- Back and long sides of an earthed indoor switch box; 50,000 a year.
- Datum: wall z0, centre line x0, bottom end y0.
- Four 6 mm wall screws, plus one to hang it on.
- Side faces x±72.5; cover rests at z95.3.
- End walls, 1.2 mm, at y2.5 and y375.5: flanges inside the sides, 123 mm laps under the back.
- Floor z4.2. Weld nuts, 6.9 mm pilots: x−40/20, y131/319. M5 clinch studs: (−51.75,81), (−27.25,81), (3,66.55), (3,109.45), (33,110), (52,110); their blocks and lugs mustn't turn.
- Rear conduits, 28.2 mm: (0,40), (46,66).
- Right side (y,z): 15 mm shaft (250,51); M5 screws y170.5/320.5, z34/54; 5 mm rivet tails (187.5,49), (312,84).
- Beside those rivets, 5 mm stop pegs: (−1.5,13) swings −12°; (−19,1) swings −2° to +16°. A 3.5 mm tool at (2,25) follows the first.
- Cover catch, 18 mm wide: y182.5, down to z82.8.
- Spring eye: (60,142.8,91).
- Wires cross the left rim.

The back and both sides can be one folded strip, since the end walls are separate. I use 1.2 mm DC01 from a progressive die, bent at R1.5, then welded to the end walls and powder-coated. The clinch studs and the floor under both earth lugs (x26 to 40 and x45 to 59, y91 to 116.5) must be masked first: powder insulates, and the box is earthed there.

Four embossed feet lift the back 3 mm. The end walls' 1.2 mm laps fit under it and still clear the wall by 1.8 mm. The feet have 7 mm holes, and a keyhole near the top lets the box hang while the other screws go in.

The left rim is hemmed, so wires cross a round fold and not a cut edge. Small half-sheared pegs in the floor stop the fuse blocks and earth lugs from turning on their single studs.

The right side carries the mechanism's holes. Curved slots limit each latch by its peg, so no separate stops are needed, and a third slot lets the tool follow the hook. A 21 mm notch in the rim clears the 18 mm catch. The spring's eye is in a tab bent inward from the same sheet.

CAD program (FreeCAD, mm):

```python
"""Body."""

import FreeCAD as App
import Part
from FreeCAD import Vector
from math import atan2, copysign, cos, degrees, dist, hypot, radians, sin, sqrt

SHEET, BEND_R = 1.2, 1.5
BOX_W, BOX_L, FOOT_H, TOP = 145, 378, 3, 96.5
WALL, FLOOR, RIM = BOX_W / 2, FOOT_H + SHEET, TOP - SHEET
END_SET = 2.5
END_LAP_W = 123
HEM_R, HEM_L = SHEET / 2, 4 * SHEET  # the rim that the lamp's leads cross
FOOT_D, MOUNT_D = 14, 7  # for 6 mm wall screws
FEET = [(x, y) for x in (-50, 50) for y in (34, BOX_L - 30)]
KEYHOLE_Y, REAR_KNOCKOUTS = BOX_L - 36, [(0, 40), (46, 66)]
WELD_NUT_HOLE = 7
CONDUIT = {"1/2": 22.2, "3/4": 28.2, "1": 34.9, "1-1/4": 44}  # NEMA holes for conduit trade sizes
REAR_KNOCKOUT_H = 0.8
ANCHOR_X, ANCHOR_Y, ANCHOR_Z = 64.5, 14, 91  # spring tab on each end wall
SKIRT = 14.5
PEG_D = 5
PEG_PLAY = 0.4
RIVET_TAIL = 5
HASP_X = 35
HASP_Z = 82
HASP_TAIL = 17
EYE_D, TAB_W = 3, 8  # eye and width of the tabs that the latch springs are hooked in
BAR_AT = (EYE_D + TAB_W) / 4
PIVOT_Y = 250
PIVOT_Z = 51
GUARD_LEGS = (-68, 59)
GUARD_SCREWS = [(y, z) for y in (GUARD_LEGS[0] - 11.5, GUARD_LEGS[1] + 11.5) for z in (-17, 3)]
PIVOT_D = 15
AXES_APART = 34
ROTOR_Y = PIVOT_Y - AXES_APART
PAWL_Y, PAWL_Z, PAWL_SWING, PAWL_SPARE, PAWL_PEG = PIVOT_Y + 62, 84, 16, 2, (-19, 1)
HOOK_Y, HOOK_Z, HOOK_SWING, HOOK_SPARE, HOOK_PEG = PIVOT_Y - 62.5, PIVOT_Z - 2, 10, 2, (-1.5, 13)
HOOK_BITE = 4
HOOK_TAB = (-11, 28)
HOOK_SPRING_X = 60
RELEASE_AT, RELEASE_D = (2, 25), 4  # a screwdriver put through the wall frees the cover at ON
CATCH_W = 18
CATCH_Y = HOOK_Y + HOOK_BITE - CATCH_W / 2
BASE_X = -10
POLE_PITCH = 30
BASE_SCREWS = [(x, y) for x in (-POLE_PITCH, POLE_PITCH) for y in (-85, 103)]
EARTH_X, EARTH_Y, EARTH_PITCH, STOP_PEG = 42.5, 110, 19, (4, 0.7)
EARTHS = [(EARTH_X + side * EARTH_PITCH / 2, EARTH_Y) for side in (-1, 1)]  # one lug for the supply, one for the load
FUSE_X = -39.5
FUSE_Y = 81
FUSE_PITCH = 24.5
FUSE_TERMINAL = 31
FUSES = [(FUSE_X + side * FUSE_PITCH / 2, FUSE_Y) for side in (-1, 1)]
STOP_PEGS = [*[(EARTH_X + k * EARTH_PITCH, EARTH_Y - 15) for k in (-1, 0, 1)],  # earth lugs and fuse blocks can't turn on their studs
             *[(FUSE_X, FUSE_Y + side * FUSE_TERMINAL) for side in (-1, 1)]]
TERMINALS_AT = (3, 88)
TERMINAL_PITCH = 14.3
TERMINAL_HOLES = [-1.5 * TERMINAL_PITCH, 1.5 * TERMINAL_PITCH]
BLOCK_STUDS = FUSES + [(TERMINALS_AT[0], TERMINALS_AT[1] + y) for y in TERMINAL_HOLES]

X, Y, Z = Vector(1, 0, 0), Vector(0, 1, 0), Vector(0, 0, 1)
XZ, YZ = App.Rotation(X, 90), App.Rotation(Vector(1, 1, 1), 120)


def turned(point, angle):
    x, y = point
    c, s = cos(radians(angle)), sin(radians(angle))
    return x * c - y * s, x * s + y * c


HASP_BARS = [(HASP_X + BAR_AT, END_SET + ANCHOR_Y, HASP_Z - HASP_TAIL), (ANCHOR_X - BAR_AT, END_SET + ANCHOR_Y, ANCHOR_Z)]
HOOK_BAR = Vector(HOOK_SPRING_X, HOOK_Y, HOOK_Z) + Vector(0, *turned((HOOK_TAB[0] - BAR_AT, HOOK_TAB[1]), -HOOK_SWING))
HOOK_BARS = [HOOK_BAR, Vector(HOOK_SPRING_X, HOOK_BAR.y - sqrt(dist(*HASP_BARS) ** 2 - (ANCHOR_Z - HOOK_BAR.z) ** 2), ANCHOR_Z)]


def outline(origin, plane, start, *steps):
    """A face bounded by lines (x, y) and arcs (x through, y through, x, y)."""
    edges, here = [], Vector(*start, 0)
    for step in steps:
        end = Vector(*step[-2:], 0)
        if len(step) == 4:
            curve = Part.Arc(here, Vector(*step[:2], 0), end)
        else:
            curve = Part.LineSegment(here, end)
        edges.append(curve.toShape())
        here = end
    face = Part.Face(Part.Wire(edges))
    face.Placement = App.Placement(origin, plane)
    return face


def rounded_box(size, corner, axis):
    """A box whose edges along the axis are rounded."""
    box = Part.makeBox(*size, corner)
    return box.makeFillet(1, [e for e in box.Edges if e.Curve.Direction.cross(axis).Length < 1e-6])


def stop_slot(pivot, peg, swing, d=PEG_D):
    """The curved slot that lets a peg swing so far and no further."""
    r, start = hypot(*peg), degrees(atan2(peg[1], peg[0]))
    play = copysign(degrees(PEG_PLAY / r), swing)
    first, middle, last = start + play, start + swing / 2, start + swing - play
    inner, outer = r - d / 2 - PEG_PLAY, r + d / 2 + PEG_PLAY
    end_r = copysign(d / 2 + PEG_PLAY, swing)
    return outline(
        Vector(WALL - SHEET, *pivot), YZ,
        turned((inner, 0), first),
        (*turned((inner, 0), middle), *turned((inner, 0), last)),
        (*turned((r, end_r), last), *turned((outer, 0), last)),
        (*turned((outer, 0), middle), *turned((outer, 0), first)),
        (*turned((r, -end_r), first), *turned((inner, 0), first)),
    ).extrude(X * SHEET)


hem_z, anchor_y = RIM - HEM_R - SHEET, HOOK_BARS[1].y - BAR_AT
hem_x, hem_outer, bend_outer = -WALL - HEM_R, HEM_R + SHEET, BEND_R + SHEET
bend_x, bend_z = WALL - bend_outer, FOOT_H + bend_outer  # centre of the right bend
mid_outer, mid_inner = bend_outer * sqrt(0.5), BEND_R * sqrt(0.5)

# floor and side walls, with a hem on the left rim
body = outline(
    Vector(0, 0, 0), XZ,
    (hem_x + hem_outer, hem_z),
    (hem_x, hem_z + hem_outer, hem_x - hem_outer, hem_z),
    (hem_x - hem_outer, hem_z - HEM_L),
    (hem_x - HEM_R, hem_z - HEM_L),
    (hem_x - HEM_R, hem_z),
    (hem_x, hem_z + HEM_R, hem_x + HEM_R, hem_z),
    (-WALL, bend_z),
    (-bend_x - mid_outer, bend_z - mid_outer, -bend_x, FOOT_H),
    (bend_x, FOOT_H),
    (bend_x + mid_outer, bend_z - mid_outer, WALL, bend_z),
    (WALL, RIM),
    (WALL - SHEET, RIM),
    (WALL - SHEET, bend_z),
    (bend_x + mid_inner, bend_z - mid_inner, bend_x, FLOOR),
    (-bend_x, FLOOR),
    (-bend_x - mid_inner, bend_z - mid_inner, -WALL + SHEET, bend_z),
    (hem_x + hem_outer, hem_z),
).extrude(Y * BOX_L)

# notches for the end walls' laps, and the keyhole
notch_w = END_LAP_W + 1
notches = [rounded_box((notch_w, 12, FLOOR), Vector(-notch_w / 2, y - 6, 0), Z) for y in (0, BOX_L)]
keyhole = [
    Part.makeCylinder(6.5, FLOOR, Vector(0, KEYHOLE_Y, 0)),
    Part.makeBox(MOUNT_D, 12, FLOOR, Vector(-MOUNT_D / 2, KEYHOLE_Y, 0)),
    Part.makeCylinder(MOUNT_D / 2, FLOOR, Vector(0, KEYHOLE_Y + 12, 0)),
]
body = body.cut(notches)
for cutter in keyhole:
    body = body.cut(cutter)

# feet
feet = [Part.makeCone(FOOT_D / 2, FOOT_D / 2 + FOOT_H, FOOT_H, Vector(x, y, 0)) for x, y in FEET]
body = body.fuse(feet).cut([foot.translated(Z * SHEET) for foot in feet])

# knockouts and stop pegs, pressed inwards
for points, d, h in [(REAR_KNOCKOUTS, CONDUIT["3/4"], REAR_KNOCKOUT_H), (STOP_PEGS, *STOP_PEG)]:
    pressed = [Part.makeCylinder(d / 2, h, Vector(x, y, FOOT_H)) for x, y in points]
    body = body.cut(pressed).fuse([disc.translated(Z * SHEET) for disc in pressed])

for points, d in [
    (FEET, MOUNT_D),
    ([(BASE_X + x, ROTOR_Y + y) for x, y in BASE_SCREWS], WELD_NUT_HOLE),
    (BLOCK_STUDS + EARTHS, 5),  # for M5 clinch studs
]:
    body = body.cut([Part.makeCylinder(d / 2, FLOOR, Vector(x, y, 0)) for x, y in points])

# right wall: mechanism holes, and notches for the catch and a spring tab
for points, r in [
    ([(PIVOT_Y, PIVOT_Z)], PIVOT_D / 2 + 0.3),
    ([(PIVOT_Y + y, PIVOT_Z + z) for y, z in GUARD_SCREWS], 2.75),
    ([(PAWL_Y, PAWL_Z), (HOOK_Y, HOOK_Z)], RIVET_TAIL / 2 + 0.05),
]:
    body = body.cut([Part.makeCylinder(r, SHEET, Vector(WALL - SHEET, y, z), X) for y, z in points])
body = (
    body.cut(stop_slot((PAWL_Y, PAWL_Z), turned(PAWL_PEG, -PAWL_SPARE), PAWL_SPARE + PAWL_SWING))
    .cut(stop_slot((HOOK_Y, HOOK_Z), HOOK_PEG, -HOOK_SWING - HOOK_SPARE))
    .cut(stop_slot((HOOK_Y, HOOK_Z), RELEASE_AT, -HOOK_SWING - HOOK_SPARE, RELEASE_D))
)
for y, w, h in [(CATCH_Y, CATCH_W + 3, RIM - TOP + SKIRT), (anchor_y, TAB_W + 6, RIM - ANCHOR_Z + 3)]:
    notch = rounded_box((SHEET, w, 2 * h), Vector(WALL - SHEET, y - w / 2, RIM - h), X)
    body = body.cut(notch)

# spring tab
tab_top = ANCHOR_Z + SHEET / 2
tab_bend_z = tab_top - bend_outer
tab = outline(
    Vector(0, anchor_y - TAB_W / 2, 0), XZ,
    (WALL, ANCHOR_Z - 6),
    (WALL, tab_bend_z),
    (bend_x + mid_outer, tab_bend_z + mid_outer, bend_x, tab_top),
    (HOOK_SPRING_X - TAB_W / 2, tab_top),
    (HOOK_SPRING_X - TAB_W / 2, tab_top - SHEET),
    (bend_x, tab_top - SHEET),
    (bend_x + mid_inner, tab_bend_z + mid_inner, WALL - SHEET, tab_bend_z),
    (WALL - SHEET, ANCHOR_Z - 6),
    (WALL, ANCHOR_Z - 6),
).extrude(Y * TAB_W)
eye = Part.makeCylinder(EYE_D / 2, 4, Vector(HOOK_SPRING_X, anchor_y, ANCHOR_Z - 2))
body = body.fuse(tab).cut(eye)

result = body.removeSplitter()
Part.show(result)
```
